The main spindle of a forging manipulator turns at up to 4 rpm in an oil bath, and a 650 × 690 × 18 mm lip seal keeps oil in and scale out. We need the ring on which it runs. Measured from the spindle's shoulder, the seal lies between 2.7 and 20.7 mm, and the bearing's inner ring must stand at 32 mm. The journal is 447.77 mm, the shoulder 495 mm across, and a 12 mm fillet joins them. A clamping force of 1,440 kN passes from bearing to shoulder through this ring. The spindle enters the seal bearing first. Three a year.

This ring is a spacer and a seal track in one, so its faces must be parallel and its rim hard. I saw it from a rolled ring of 42CrMo4, grind it flat to 32 mm, induction harden the track and grind it to 650 mm.

The bore is 447.87 mm, 0.1 mm over the journal, so it slides on cold and still runs nearly true. A 12 mm chamfer at the shoulder's end bridges the spindle's fillet. The contact that remains, from about 472 to 493 mm, carries 1,440 kN with 90 MPa.

The other end has a 3 mm lead-in, because that end meets the lip first. Six 8 mm holes on a 560 mm circle hold the ring down while it is machined; they are plugged afterwards, or oil would pass the seal through them.

The model, in CadQuery:

```python
"""Seal sleeve."""

import cadquery as cq

PRESS = 0.09
HOLD_D = 8  # holes by which a wide piece is screwed down on the mill
ROLL_BEARING = (447.675, 635, 120.65)
JOURNAL_D = ROLL_BEARING[0] + PRESS
SPINDLE_SEAL, SEAL_SLEEVE_L, SHOULDER_R = (650, 690, 18), 32, 12  # the seal's sleeve bridges the fillet of the spindle's shoulder

SEAL_SLEEVE_BORE = JOURNAL_D + 0.1

bore, r, end = SEAL_SLEEVE_BORE / 2, SPINDLE_SEAL[0] / 2, SEAL_SLEEVE_L
sleeve = (
    cq.Workplane("XZ")
    .polyline([(bore + SHOULDER_R, 0), (r, 0), (r, end - 3), (r - 3, end), (bore, end), (bore, SHOULDER_R)])
    .close()
    .revolve(360, (0, 0), (0, 1))
    .faces(">Z")
    .workplane(origin=(0, 0, 0))
    .polarArray(560 / 2, 0, 360, 6)
    .hole(HOLD_D)  # the holes are plugged afterwards
)

result = sleeve
```
